This piece carries the music head of a marching lyre out from a ring on the trombone's pipe. Measure from the pipe's axis at the ring's near edge, x forward, z up.

- Ring: 10.95 mm outside radius, x = 0 to 14. The piece is fixed along its top for good.
- Head: a flat plate whose near face is at x = 199.95, square to the pipe, held by two 2 mm rivets at z = 74 and 85. Music stands at z = 88, so end there.
- Two lever heels, 3.7 mm wide together, stop against the player's side at about z = 70.
- From x = 30 on, leave 10 mm for a hand above the 18 mm pipe.

Head and folder press down with 6 N at x = 190 in a jolt, a third of that at rest. A careless thumb may push forward with 25 N at z = 74. Rain and sweat; bright finish. 5,000 a year.

I braze the foot to the ring, which decides the material: nickel silver still yields at about 200 MPa afterwards, where brass would be near 100. The jolt, with the wire's own weight, puts about 1.2 N m on the section at the ring.

I take 3.9 mm square wire with 0.5 mm corners: 9.5 mm³ of section modulus, so 126 MPa. The square also gives flats for the plate and catches both heels. A careless 25 N push gives 160 MPa, and 200 with the resting weight, so it has no margin.

The wire is bent cold at a 6 mm centreline radius, about one section depth inside. It lies along the ring for nearly 13 mm. A 40 degree offset lifts the run about 13 mm clear of the pipe, then it climbs at 5 degrees to the upright.

The 2.1 mm rivet holes sit well away from the bend and leave 0.9 mm of wall each side.

The model, in CadQuery:

```python
"""Stem."""

from math import cos, radians, sin, tan
import cadquery as cq

PIPE_D = 18  # standard face: trombone mouthpiece receiver
LINER_T, LINER_SQUEEZE = 0.5, 0.05
RING_T = 1.5
RING_IN = PIPE_D / 2 + LINER_T - LINER_SQUEEZE
RING_OUT = RING_IN + RING_T
STEM, STEM_CORNER, STEM_BEND_R = 3.9, 0.5, 6
STEM_CHAMFER = 0.3  # the ends are broken in the tumbler
STEM_SET_BACK, FOOT_L = 0.5, 15
OFFSET_L, OFFSET_ANGLE = 17.5, 40
REACH, RUN_ANGLE = 198, 5
PIVOT_HEIGHT = 86  # above the pipe's axis
STEM_TOP = 2  # above the levers' pivot, level with the foot of the music
RIVET_HOLE = 2.1
RIVET_ZS = (-12, -1)
PLATE_X = REACH + STEM / 2


def polar(length, angle):
    return cq.Vector(length * cos(radians(angle)), 0, length * sin(radians(angle)))


def stem_path():
    """The origin is on the pipe's axis, at the ring's near edge."""
    start = cq.Vector(STEM_SET_BACK, 0, RING_OUT + STEM / 2)
    knee = start + cq.Vector(FOOT_L, 0, 0)
    crest = knee + polar(OFFSET_L, OFFSET_ANGLE)
    elbow = cq.Vector(REACH, 0, crest.z + (REACH - crest.x) * tan(radians(RUN_ANGLE)))
    top = cq.Vector(REACH, 0, PIVOT_HEIGHT + STEM_TOP)
    return cq.Wire.makePolygon([start, knee, crest, elbow, top]).fillet(STEM_BEND_R)


path = stem_path()
profile = cq.Sketch().rect(STEM, STEM).vertices().fillet(STEM_CORNER)
stem = (
    cq.Workplane("YZ", origin=(STEM_SET_BACK, 0, RING_OUT + STEM / 2))
    .placeSketch(profile)
    .sweep(path)
    .faces("<X or >Z")
    .edges()
    .chamfer(STEM_CHAMFER)
    .copyWorkplane(cq.Workplane("YZ", origin=(PLATE_X, 0, PIVOT_HEIGHT)))
    .pushPoints([(0, z) for z in RIVET_ZS])
    .hole(RIVET_HOLE, STEM)
)

result = stem
```
